Pins join a chamber door's swinging link to two fixed lugs, one at the top and one at the bottom.

- Datum: the lug's inner face. Outward lies the lug, 22 thick with a 12 mm reamed hole. Inward lies a sintered bronze bush for a 12 mm shaft, 22 long, in a blind bore of the link. The lower bush touches its lug; the upper one stands 0.5 off.
- The pin stays fixed in the lug, and the bush turns on it through 90 degrees.
- An M6 screw locks the pin at the middle of the lug's thickness. Its dog point is 4 across and ends 4.75 from the pin's axis.
- Load: 1.4 kN sideways at the bush's middle, 11 from the lower lug and 11.5 from the upper. The door's weight rests on the lower lug, not on the pin.
- The pin goes in and comes out from the outer side only, with the door in place.
- Dry air, with no regular greasing.
- Quantity: 24 a year.

Bronze bushes need a hard, smooth shaft, and this one gets no grease and should not rust. I turn it from 17-4PH and grind it to 11.97, which slides into the lug's 12 mm hole by hand.

It is 44 long: 22 in the lug, 22 in the lower bush. At the top, the gap takes 0.5 and leaves 21.5 in the bush.

The locking screw's point lies in a groove 4.2 wide with a root of 9.5. A groove all round needs no lining up when the pin goes in. It is also the weakest section. Even if the upper pin's full moment of 1400 x 11.5 = 16,100 N mm reached it, the stress would be 16,100 / 84 = 192 MPa. Mild steel would have little left over there; aged 17-4PH has plenty.

The bush's bore is blind, so nothing can push the pin out from behind. An M5 thread in the outer end takes a puller. It is 8 deep and stops just short of the groove. Both ends have a 1 mm chamfer to lead in.

CAD program (CadQuery, mm):

```python
"""Hinge pin. z = 0 lies 2 inward of the lug's inner face, and z runs outward."""

import cadquery as cq

PIN_D = 12
BUSH_L = 20
BUSH_FLANGE = 2
PIN_PLAY = 0.03
PIN_GROOVE = (9.5, 4.2)
PIN_PULLER = (5, 8)
LUG_T = 22

seat = LUG_T

d, (root, wide), groove = PIN_D - PIN_PLAY, PIN_GROOVE, BUSH_FLANGE + seat / 2

pin = (
    cq.Workplane("XY", origin=(0, 0, -BUSH_L))
    .circle(d / 2)
    .extrude(BUSH_L + BUSH_FLANGE + seat)
    .edges("%CIRCLE")
    .chamfer(1)
)

groove_ring = (
    cq.Workplane("XY", origin=(0, 0, groove - wide / 2))
    .circle(PIN_D / 2)
    .circle(root / 2)
    .extrude(wide)
)
pin = pin.cut(groove_ring)

pin = pin.faces(">Z").workplane(origin=(0, 0, 0)).hole(*PIN_PULLER)

result = pin
```
